Inside a toy quadcopter, one part keeps the battery in place and carries the power switch. Heights are from the floor, x toward the nose, from the body's middle.

- Battery: soft pouch, 42 x 25 x 8 mm, centred, lying on a door at 2.65 mm. It may swell by 0.9 mm. Its leads leave the front end at y +11.
- Four posts of the upper shell, 3.2 mm across, end at 12.6 mm at x ±20.9, y ±20.9. Below each, a 5.5 mm boss of the lower shell ends at 11.6 mm. A 1.4 mm screw joins each pair.
- Switch: 3.8 mm along x, 8.6 mm across, 3.6 mm high, centred at x -31.8, underside at 2.65 mm. Its lever faces down and its leads go up. A finger may push it upward with 10 N.
- Two 1.5 mm power leads rise to the circuit board at x 32.4, y ±1.4, and need steadying.
- The board's underside is at 16.6 mm.
- 100,000 a year, dry use.

Posts and bosses leave a gap of exactly 1.0 mm, so the holder is a 1.0 mm plate with four ears in that gap. The closing screws clamp it, and it needs none of its own. Collars 1.2 mm high fit round the posts, so it can be set in place before the shells close.

It is moulded in ABS and parted under the plate.

- The plate's underside is at 11.6 mm, which leaves 0.95 mm over the pouch for swelling.
- Walls about 1 mm thick hang down to 5.5 mm, with 0.4 mm of play round the pouch. One front corner is open for the leads.
- Six windows in the plate save weight.
- The switch presses into a pocket 0.05 mm narrower than its body, up to two shoulders about 0.7 mm deep. At 10 N they see 10/(2 x 0.7 x 3.7) = 1.9 N/mm². The leads pass up between them.
- A plate 1.0 mm thick throughout would be too weak for that push. Between the battery's wall and the switch's pocket it is 11.8 mm wide, and 10 N acts 9.25 mm from the wall: 10 x 9.25/(11.8 x 1.0²/6) = 47 N/mm², while ABS yields at about 40. So the plate is thickened upward to 1.5 mm over 11.4 mm of this width, from x -29.5 to x -19, which brings the stress down to 10 x 9.25/(11.4 x 1.5²/6) = 22 N/mm². Its top, there at 13.1 mm, stays 0.3 mm under the switch's leads, which cross it on their way to the board.
- A 1.45 mm slot grips the two power leads.

CAD program (CadQuery, mm):

```python
"""Battery holder."""

import math
import cadquery as cq

DRAFT = 1.0
PLAY = 0.2  # round moulded pieces that move or drop in
PRESS = 0.05  # on the diameter of a press fit
LEAD = 0.3  # lead-in of bores and spigots
WALL, LOWER_WALL = 1.0, 1.15
ARMS = (45, 315, 225, 135)  # front left, front right, rear right, rear left
BELLY = 1.5
SMALL = (1.4, 1.1, 1.6, 3.2)
FLOOR = BELLY + LOWER_WALL
ROOT_SCREW_R = 29.5
POST_D = 3.2
WELL_D = 5.5
POWER_PAD_X = 32.4
POWER_LEAD = 1.5
BATTERY = (42.0, 25.0, 8.0)
BAY_PLAY, SWELL = 0.4, 0.95  # round the pouch, and over it
HOLDER_Z, COLLAR_H = 5.5, 1.2
SWITCH_X = -31.8
SWITCH = (3.8, 8.6, 3.6)
SWITCH_PLATE = (-29.5, -19.0, 1.5)  # from x, to x, and thickness of the plate that bears a finger's push on the switch


def polar(r, angle):
    return r * math.cos(math.radians(angle)), r * math.sin(math.radians(angle))


def cone(d0, d1, z0, z1, at=(0, 0)):
    """A drafted post or pin, d0 across at z0 and d1 at z1."""
    return cq.Solid.makeCone(d0 / 2, d1 / 2, z1 - z0, cq.Vector(*at, z0))


def rib(length, width, tip, root, at=(0, 0), draft=DRAFT):
    """A rectangular rib, length x width at the height of its tip, that widens toward its root."""
    grow = 2 * abs(root - tip) * math.tan(math.radians(draft))
    plane = cq.Plane((*at, root), (1, 0, 0), (0, 0, tip - root))
    return cq.Workplane(plane).rect(length + grow, width + grow).extrude(abs(tip - root), taper=draft)


def rounded(length, width, radius):
    return cq.Sketch().rect(length, width).vertices().fillet(radius)


ROOT_SCREWS = [polar(ROOT_SCREW_R, a) for a in ARMS]
ROOF_Z = FLOOR + BATTERY[2] + SWELL  # underside of the battery holder's roof and ears


def make_battery_holder():
    """Its collars sit on four posts of the upper shell, and it carries the switch, so that no lead is fixed to the lower shell."""
    length, width = (size + 2 * BAY_PLAY for size in BATTERY[:2])
    top, switch_top, tail = ROOF_Z + WALL, FLOOR + SWITCH[2], (SWITCH[0] + 2 * (WALL + PLAY), SWITCH[1] + 2 * (WALL + 2 * PLAY))
    outline = rounded(length + 2.3 * WALL, width + 2.3 * WALL, 1.5)

    roof = cq.Workplane("XY", origin=(0, 0, ROOF_Z))
    holder = roof.placeSketch(outline).extrude(WALL)
    for x, y in ROOT_SCREWS:
        dx, dy = math.copysign(2, x), math.copysign(4.2, y)
        ear = roof.pushPoints([(x - dx, y - dy)]).slot2D(2 * math.hypot(dx, dy) + WELL_D, WELL_D, math.degrees(math.atan2(dy, dx)))
        holder = holder.union(ear.extrude(WALL))
    # out to the switch
    holder = holder.union(
        roof.pushPoints([(SWITCH_X - tail[0] / 2 - PLAY - SWITCH_X / 2, 0)]).rect(-SWITCH_X, tail[1] + 2 * PLAY).extrude(WALL)
    )
    # out to the board's two power leads, which its slot grips
    holder = holder.union(
        roof.pushPoints([(POWER_PAD_X + 3 - POWER_PAD_X / 2, 2)]).placeSketch(rounded(POWER_PAD_X, 14, 1)).extrude(WALL)
    )
    holder = (
        holder.cut(roof.pushPoints([(POWER_PAD_X, -2)]).slot2D(17, POWER_LEAD - PRESS, 90).extrude(WALL))
        .cut(roof.pushPoints(ROOT_SCREWS).circle(SMALL[2] / 2).extrude(WALL))
        .cut(roof.rarray(13, 11, 3, 2).placeSketch(rounded(9, 7, 1.5)).extrude(WALL))
    )

    for at in ROOT_SCREWS:
        holder = holder.union(cq.Workplane(obj=cone(WELL_D - 0.1, WELL_D - 0.2, top, top + COLLAR_H, at)))
        holder = holder.cut(cq.Workplane(obj=cone(POST_D + 0.05, POST_D + LEAD, top, top + COLLAR_H, at)))

    skirt = (
        cq.Workplane(cq.Plane((0, 0, ROOF_Z), (1, 0, 0), (0, 0, -1)))
        .placeSketch(outline)
        .extrude(ROOF_Z - HOLDER_Z, taper=0.7)
    )
    holder = (
        holder.union(skirt)
        .cut(rib(length, width, ROOF_Z, HOLDER_Z, draft=0.7))
        .cut(rib(4, 5, ROOF_Z, HOLDER_Z, (length / 2, width / 2 - 2.6)))  # open for the pack's leads
    )

    # the switch is pressed up to two shoulders, which take a finger's push; its leads go up between them
    mouth, grip = FLOOR + 1.2, (SWITCH[0] - PRESS, SWITCH[1] + PLAY)
    holder = holder.union(rib(*tail, mouth, ROOF_Z, (SWITCH_X, 0), draft=0.7))
    rear, front, thick = SWITCH_PLATE  # thickened upward, from the pocket to past the battery's wall
    holder = holder.union(rib(front - rear, tail[1], ROOF_Z + thick, ROOF_Z + WALL / 2, ((rear + front) / 2, 0)))
    return (
        holder.cut(rib(*grip, switch_top, mouth, (SWITCH_X, 0), draft=0))
        .cut(rib(*grip, mouth + LEAD, mouth, (SWITCH_X, 0), draft=30))
        .cut(rib(grip[0] - 0.2, SWITCH[1] - 1.6, top, switch_top, (SWITCH_X, 0), draft=0.7))
    )


result = make_battery_holder()
```
